- Front support roller of a 3.1 kg floor robot, in a body that swivels about an upright axis 7 mm ahead of the roller.
- Datum: the roller's axle, level, 13 mm above the floor.
- Axle: a fixed steel pin of 3 mm.
- Room at axle height: 25.5 mm between the cheeks, 13.8 mm to the walls ahead and behind, plan corners rounded to 7.6 mm. The roof is 14 mm above the axle.
- Load: up to 15 N, half the robot's weight. Speed 0.3 m/s.
- Must turn with the swivel without scrubbing the floor.
- Grit, hair, damp; no grease. 300,000 a year.

At 0.3 m/s a 26 mm roller turns at about 220 rpm on a dry steel pin, among grit and damp. Acetal runs on steel without grease and takes up little water, so I mould the roller from it and need no bush.

The tread is a barrel: 13 mm radius in the middle, 9 mm at the ends. It stands on a narrow patch, so it pivots easily when the body swivels, and it follows the room's rounded corners.

The bore is 3.16 mm in the middle and opens to 3.44 mm at the ends. That is the mould's draft, and it puts the bearing in the middle, over the web. Even on that 2 mm alone, 15 N gives 15 / (3 × 2) = 2.5 MPa.

Both sides are hollowed to a 2 mm web. The hub stands 0.9 mm proud of the rim on each side, so that only its small ends rub on the cheeks. It reaches a cheek after a little more than 0.3 mm of side play. A rim that ended 12 mm from the middle would meet the room's rounded corners before that, after 0.2 mm. So the rim ends at 11.5 mm, where its edges have 0.7 mm.

The mould parts at the crown, and its halves pull off along the axle. The rim's inside therefore widens from 7.5 mm in radius at the web to 7.7 mm at the mouth, a draft of about 1°. With 7.9 mm at the web the rim would hold them, by an undercut of 0.2 mm on each side.

The model, in CadQuery:

```python
"""Caster roller. The origin is at its middle, and z runs along the axle, which lies level in the robot."""

import cadquery as cq

CASTER_ROLLER_R = 13.0

r, half = CASTER_ROLLER_R, 11.5  # half the rim's width; the hub stands 0.9 proud, to reach the cheeks before the rim meets the room's corners
roller = (
    cq.Workplane("XZ")
    .moveTo(r - 4, -half)
    .threePointArc((r, 0), (r - 4, half))
    .polyline(
        [
            (r - 5.3, half), (r - 5.5, 1), (3.3, 1), (3.1, half + 0.9), (1.72, half + 0.9), (1.58, 0),
            (1.72, -half - 0.9), (3.1, -half - 0.9), (3.3, -1), (r - 5.5, -1), (r - 5.3, -half),
        ],
        includeCurrent=True,
    )
    .close()
    .revolve(360, (0, 0), (0, 1))
)

result = roller
```
